An actuator tilts the head of a water cannon by pushing on a pair of levers. Design the lever; both are alike.

- It is welded to a cast aluminium water pipe, 108 mm outside, whose axis is the tilt axis and the datum.
- The actuator's eye is 21.4 mm wide, sits in the 22 mm gap between the two levers and turns on a 12 mm pin, 120 mm from the axis.
- A branch pipe, 94 mm across at its root, leaves the water pipe in the same plane. Its centre line is 48° to one side of the line from axis to pin. The lever must not touch it.
- The pair takes up to 9.3 kN, at anything from 39° to square to that line, in both directions.
- Wet, painted after welding. 80 a year.

The branch takes up the pipe's surface right to the foot of a straight lever. So the lever is cranked: it meets the pipe from about 13° to 76° on the far side of the pin's line, which leaves a seam of roughly 60 mm on each face and keeps the weld off the branch.

It has to be weldable to the casting, so it is 6061 plate, 9.53 mm thick and laser-cut. The root is a 54.2 mm radius that fits the pipe with 0.2 mm to spare.

Each lever takes 4.65 kN. That presses the pin's hole with 4,650 / (12 × 9.53) = 41 MPa. Just clear of the pipe, 60 mm from the axis, the lever is about 52 mm deep and sees up to 80 MPa, close to what welded 6061 should bear. At least 10 mm of metal stays round the hole. Welding pulls the pair about, so both holes are finished in line afterwards. Cut at 12 mm straight away, they would leave the reamer nothing to cut. So the laser cuts them at 10 mm, and after welding they are bored and reamed in line to 12 mm. The 1 mm left all round makes good a hole that the weld has pulled almost that far; boring is what brings it back, since a drill would follow the old hole.

The part in build123d (millimetres):

```python
"""Tilt lever. Cranked, so that its root clears the foam branch."""

from build123d import *

T10 = 9.53
WAY_D = 102
LEVER_R = 120
FORK_PIN, REAM_ROOM = 12, 2  # the hole is cut smaller by this, then bored and reamed in line with its twin after welding


def outline(*corners, mode=Mode.ADD):
    """Sketches a polygon; a third number rounds that corner."""
    face = Face(Wire.make_polygon([corner[:2] for corner in corners]))
    for u, v, *r in corners:
        if r and r[0]:
            face = face.fillet_2d(r[0], [face.vertices().sort_by_distance((u, v, 0))[0]])
    add(face, mode=mode)


def holes(places, d):
    with Locations(*places):
        Circle(d / 2, mode=Mode.SUBTRACT)


RUN_D = WAY_D + 6

with BuildPart() as lever:
    with BuildSketch(Plane.YZ):
        outline((42, 18), (LEVER_R - 8, -18, 15), (LEVER_R + 18, -18, 15), (LEVER_R + 18, 16, 15), (45, 70, 30), (5, 48))
        Circle(RUN_D / 2 + 0.2, mode=Mode.SUBTRACT)
        holes([(LEVER_R, 0)], FORK_PIN - REAM_ROOM)
    extrude(amount=T10 / 2, both=True)

result = lever.part
```
